Each of a drone's four arms is drawn into its socket and held there by one ring, turned by hand, often in wet gloves. We need 1,440 a year. Distances run outward along the arm from the seat face, x = 0.
- Socket: M38 x 1.5 male thread from x = 0 to -8; plain 38 diameter behind it from x = -11. An O-ring, 2 mm thick, sits there at x = -14.5 in a groove of 35 root diameter.
- A rubber collar stands behind x = -20 and must not be touched.
- Arm: flange 36 across from x = 0 to 5, then a 32 barrel to x = 45 and a thinner tube.
- The ring must pull the flange against the seat with about 4 N m of hand torque, stay put under vibration, and slide back along the arm when undone.

Thread, skirt and lip must share one axis, so the sleeve is turned, with the grip milled afterwards. 6061-T6 is strong enough for a hand-tightened thread of this size.

A lip with a 32.3 mm bore slides along the barrel and bears on the outer 1.85 mm of the flange at x = 5. The thread runs from x = -8 to 2, and a 3 mm relief before the lip gives the threading tool its run-out. About five turns free the arm.

The skirt reaches back to x = -18, 2 mm short of the collar. Its 38.3 mm bore squeezes the O-ring from 2 to 1.65 mm; that drag keeps the sleeve from shaking loose and also keeps dirt off the thread.

The outside is 43 mm, with sixteen flutes 0.8 mm deep for wet gloves. They leave 1.55 mm of wall over the skirt, and run out where the nose tapers to 40 mm.

The model, in CadQuery:

```python
"""Lock sleeve."""

import math
import cadquery as cq

THREAD_D = 38
THREAD_L = 8
RELIEF_W = 3
FLANGE_T = 5
BARREL_D = 32
SLEEVE_D, SLEEVE_FROM, SLEEVE_TO, SLEEVE_TAPER, SLEEVE_NOSE_D = 43, -18, 12, 9, 40
SLEEVE_PLAY = 0.3
FLUTES, FLUTE_D, FLUTE_DEPTH = 16, 10, 0.8


def circle_of(radius, count, start=0):
    """Points evenly spaced on a circle."""
    return [(radius * math.cos(t), radius * math.sin(t)) for t in (math.radians(start + 360 * k / count) for k in range(count))]


def turned(points):
    """A solid of revolution about X from its half section, as (radius, place along the axis)."""
    return cq.Workplane("XZ").polyline([p[::-1] for p in points]).close().revolve(360, (0, 0, 0), (1, 0, 0))


def sleeve_profile():
    r = SLEEVE_D / 2
    return [(r - 0.8, SLEEVE_FROM), (r, SLEEVE_FROM + 0.8), (r, SLEEVE_TO - SLEEVE_TAPER), (SLEEVE_NOSE_D / 2, SLEEVE_TO - 0.8), (SLEEVE_NOSE_D / 2 - 0.8, SLEEVE_TO)]


def sleeve_bore():
    """Skirt over the O-ring, thread, its run-out, and the lip that draws the arm's flange home."""
    skirt, thread, lip = (THREAD_D + SLEEVE_PLAY) / 2, THREAD_D / 2, (BARREL_D + SLEEVE_PLAY) / 2
    return [(skirt + 0.4, SLEEVE_FROM), (skirt, SLEEVE_FROM + 1), (skirt, -THREAD_L), (thread, -THREAD_L), (thread, FLANGE_T - RELIEF_W),
            (skirt, FLANGE_T - RELIEF_W), (skirt, FLANGE_T), (lip, FLANGE_T), (lip, SLEEVE_TO)]


flutes = (
    cq.Workplane("YZ")
    .workplane(offset=SLEEVE_FROM)
    .pushPoints(circle_of(SLEEVE_D / 2 + FLUTE_D / 2 - FLUTE_DEPTH, FLUTES))
    .circle(FLUTE_D / 2)
    .extrude(SLEEVE_TO - SLEEVE_FROM)
)

sleeve = turned(sleeve_profile() + sleeve_bore()[::-1]).cut(flutes)

result = sleeve
```
